- Carries the push from a bow grille back to an airboat's foredeck, and holds one side float's arms.
- Datum: the axis of the grille's upright, a 4 mm tube at right angles to this one. Distances run aft.
- 36 and 118 mm: the float's arms, 4 mm tubes hollowed for a 4 mm bar, soldered on from the outboard side.
- 52.5 mm: a short post on top, hollowed the same way.
- 135 mm: a P-clip for 4 mm tube, 10 mm wide, screwed to the deck.
- Loads: 2.5 N of push along the tube; 1.8 N of float lift, 110 mm outboard, which twists it.
- Knocks against walls; wet.
- 10,000 a year.

The twist governs, not the push. The float's 1.8 N at 110 mm is 0.2 N·m.

Clip and mating tubes fix the outside at 4 mm, so only the wall is open. At 0.5 mm the shear stress is 200 N·mm / 8.6 mm³ = 23 MPa. A 0.35 mm wall would see 30 MPa and would also hold. The thicker one adds 27 % to the section in twist and bending, as a reserve for knocks, and costs about 2 g a tube.

The piece is drawn brass, which solders well and stands water. The front end is notched to 4.1 mm, so that it sits round the upright with 0.05 mm for solder. The rear end is sawn square, 162 mm behind the upright's axis and clear of the clip. The arms and the post bring their own notches, so the tube needs no holes that would weaken it.

The part in OpenSCAD (millimetres):

```openscad
// Push tube.

$fn = 96;

TUBE_D = 4;
SOLDER_GAP = 0.05;
NOTCH_EAR = 1;
PUSH_TUBE_WALL = 0.5;  // hard drawn
PUSH_L = 162;

difference() {
    translate([NOTCH_EAR, 0, 0])
        rotate([90, 0, 90])
            linear_extrude(PUSH_L - NOTCH_EAR)
                difference() {
                    circle(d = TUBE_D);
                    circle(d = TUBE_D - 2 * PUSH_TUBE_WALL);
                }

    // notch
    cylinder(d = TUBE_D + 2 * SOLDER_GAP, h = 24, center = true);
}
```
